A lift motor has to be fixed to the flat seat of a nylon pod, and the pod's screws do not match the motor's. The motor's base has four M4 threads, 6 mm deep, on a 30 mm circle, and an open hub 12 mm across. Four M3 screws come through the pod in a rectangle of 42 x 30 mm and reach 4.5 mm past the seat. Thrust is 100 N at most, away from the pod on some motors and towards it on others, with 3 N m of torque. The part between them must sit flat on the seat and bring the motor off as one unit. It lives outdoors; 160 a year.

Two hole patterns and two flat faces call for a plain adapter plate. I cut it from 5 mm 6061-T6 aluminium by laser, 54 x 46 mm with 8 mm corners, then drill, tap and countersink it in a jig. Anodising protects it.

The motor's screws go in from the pod's side, so their heads must sink. A 9.2 mm countersink is about 2.4 mm deep and leaves 2.6 mm of metal under the head. An M4 x 10 screw then reaches 5 mm into the motor's 6 mm threads.

The pod's screws end in M3 threads in the plate itself. They fill 4.5 of its 5 mm and cannot touch the motor. Undo these four and motor and plate lift off together.

Thrust away from the pod puts 100 / 4 = 25 N on each M3 screw. The torque acts at 25.8 mm and adds 3,000 / 25.8 / 4 = 29 N sideways. Both are small for M3. A 14 mm centre hole leaves the motor's hub open.

The model, in build123d:

```python
"""Motor plate."""

from build123d import *

PLATE_W, PLATE_L, PLATE_T, PLATE_X, PLATE_Y, MOTOR_CIRCLE, MOTOR_HOLE, MOTOR_SINK = 54, 46, 5, 21, 15, 30, 4.5, 9.2
PLATE_SCREWS = [(x, y) for x in (-PLATE_X, PLATE_X) for y in (-PLATE_Y, PLATE_Y)]

with BuildPart() as plate:
    with BuildSketch():
        RectangleRounded(PLATE_W, PLATE_L, 8)
    extrude(amount=PLATE_T)
    Hole(7)
    with Locations(*PLATE_SCREWS):
        Hole(1.5)
    with Locations(Rot(180, 0, 0)), PolarLocations(MOTOR_CIRCLE / 2, 4):
        CounterSinkHole(MOTOR_HOLE / 2, MOTOR_SINK / 2, counter_sink_angle=90)

result = plate.part
```
